Sensors and a hub on a robot's gripper need a cover that comes off while their main cable stays plugged in. They sit on a plate 110 wide; x runs from the arm's flange, y from the middle, heights from the plate's top. Two posts, 65 high with M4 threads, stand at x/y 30/−30 and 195/−40. Another cover begins at x = 223. A 14 mm cable in a split grommet enters the end at x = 0, at y 38, height 47. An amplifier is bonded to the outside of that end, and its lead passes in at y −36, height 13. The arm's wrist has no torque to spare, so every gram counts. 200 a year, wiped wet.

Weight decides the material. In 0.91 mm 5052 aluminium this lid comes to about 0.14 kg; the same sheet in steel would be 0.42.

It is a folded box without a floor: a top 110 wide and 222.7 long, two sides, and one end turned down at the arm. The other end stays open to the next cover, with a 0.3 gap. The sides stop 0.3 above the plate, so the lid rests on its two posts and does not rattle on the edges.

The cable's notch is 20 wide and open at the bottom. With two screws out, the lid lifts straight off and the cable stays plugged in. A 12 mm hole lets in the amplifier's lead, which has to be unplugged to take the lid right away. The lead is 3 thick, so a split grommet closes the hole round it, with a flange of 17 at most, as the amplifier begins 9 above the hole's middle. Nothing needs a hole in the sides, where it would let water in, so they have none. The outline is laser cut, folded, welded at the end's two corners and powder coated, with reliefs where the end meets the sides.

Below the top's bend the end is 107.6 wide, 0.3 short of each side. Both corners are welded before coating and ground flush, and the weld also fills the two reliefs, which are cut 1.6 by 2.8 in the top. An end no wider than its bend, 102.4, would stop 2.9 short of each side over its whole height, let water in and leave a leg only 3.2 wide and 56 long beside the cable's notch; 1.5 N at its foot, less than a wiping cloth's tug, would bend it for good. Welded to the side, the leg is a lip 5.8 wide. The same 1.5 N at its free edge gives 1.5 × 5.8 / (5.8 × 0.91² / 6) = 11 N/mm², and metal softened by the weld bears 65, so the lip takes about 9 N.

The model, in build123d:

```python
"""Neck hood. z = 0 is the middle of the arm's flange, 31.35 below the plate's top (FORK_TOP)."""

import math
from build123d import *

HOOD_SHEET = 0.91
PLATE_6 = 6.35
UP = (0, 0, 1)
DOWN = (0, 0, -1)
LEFT = (-1, 0, 0)
RIGHT = (1, 0, 0)
CUT = Mode.SUBTRACT


def spot(x, y, z, way=UP):
    """A place whose z points along way; on a wall its y points up."""
    return Plane((x, y, z), x_dir=RIGHT if way in (UP, DOWN) else Vector(UP).cross(Vector(way)), z_dir=way).location


def each(frames, places):
    return [frame * place for frame in frames for place in places]


SPIRAL_D = 14
NECK_Y = 55
HEAD_X = 223
FORK_Z = 25
HOOD_POST = 65
FORK_TOP = FORK_Z + PLATE_6
HOOD_TOP = FORK_TOP + HOOD_POST + HOOD_SHEET
DRESS_ENTRY = spot(0, 38, 78, LEFT)
HOOD_POSTS = [Pos(x, y, FORK_TOP) for x, y in ((30, -30), (195, -40), (245, -66), (245, 66))]
AMPLIFIER_HOLE = spot(0, -36, 44, LEFT)


def outline(*corners):
    """A sketch through corners (x, y), or (x, y, radius) where they are rounded."""
    with BuildSketch() as sketch:
        Polygon(*[c[:2] for c in corners], align=None)
        for x, y, *radius in corners:
            if radius and radius[0]:
                fillet(sketch.vertices().sort_by_distance((x, y, 0))[0], radius[0])
    return sketch.sketch


def rectangle(x0, x1, y0, y1, radius=0):
    return outline((x0, y0, radius), (x1, y0, radius), (x1, y1, radius), (x0, y1, radius))


def strip(thickness, *path):
    """The section of a bent sheet: one face runs through path, the metal lies to its left."""
    points = [Vector(p[:2]) for p in path]
    ways = [(b - a).normalized() for a, b in zip(points, points[1:])]
    other = []
    for corner, point, before, after in zip(path, points, [ways[0], *ways], [*ways, ways[-1]]):
        inner = point + Vector(UP).cross(before + after) * (thickness / (1 + before.dot(after)))
        other.append((inner.X, inner.Y, *[r - math.copysign(thickness, before.cross(after).Z) for r in corner[2:]]))
    return outline(*path, *other[::-1])


SIDE_VIEW, END_VIEW = [Plane.XZ.location], [Plane.YZ.location]  # sketches in x, z with heights along -y; in y, z with heights along x
HERE = [Location()]


def prism(sketch, low, high, places=HERE, mode=Mode.ADD):
    for place in places:
        extrude(place * Pos(0, 0, low) * sketch, high - low, dir=Plane(place).z_dir, mode=mode)


def disc(d, low, high, places=HERE, mode=Mode.ADD):
    with Locations(*each(places, [Pos(0, 0, (low + high) / 2)])):
        Cylinder(d / 2, high - low, mode=mode)


def hood(x0, x1, y, ends):
    """A lid with its sides folded down; ends: (x, way inward, lower edge) of each folded end."""
    t = HOOD_SHEET
    prism(strip(t, (y, FORK_TOP + 0.3), (y, HOOD_TOP, 2 * t), (-y, HOOD_TOP, 2 * t), (-y, FORK_TOP + 0.3)), x0, x1, END_VIEW)
    for x, way, low in ends:
        root, half = x + way * (2 * t + 1), y - 2 * t - 2
        path = [(root, HOOD_TOP), (x, HOOD_TOP, 2 * t), (x, low)]
        prism(rectangle(*sorted((x, root)), -half - 1.6, half + 1.6), HOOD_TOP - t, HOOD_TOP, mode=CUT)
        prism(strip(t, *path[::way]), -half, half, SIDE_VIEW)
        wide = y - t - 0.3  # below its bend the end reaches the sides; welds, not drawn, fill the corners and the reliefs
        prism(rectangle(-wide, wide, low, HOOD_TOP - 2 * t), *sorted((x, x + way * t)), END_VIEW)


def entry_notch(margin=0, short=0):
    """Open below, so that the hood lifts off the cable."""
    x, low = SPIRAL_D / 2 + 3 + margin, FORK_TOP + short - DRESS_ENTRY.position.Z
    return outline((-x, low), (x, low), (x, x, 6 + margin), (-x, x, 6 + margin))


with BuildPart() as lid:
    hood(0, HEAD_X - 0.3, NECK_Y, [(0, 1, FORK_TOP + 0.3)])
    disc(4.5, 0, HOOD_TOP, HOOD_POSTS[:2], CUT)
    disc(12, -3, 0, [AMPLIFIER_HOLE], CUT)  # a split grommet closes it round the lead
    prism(entry_notch(), -3, 0, [DRESS_ENTRY], CUT)

result = lid.part
```
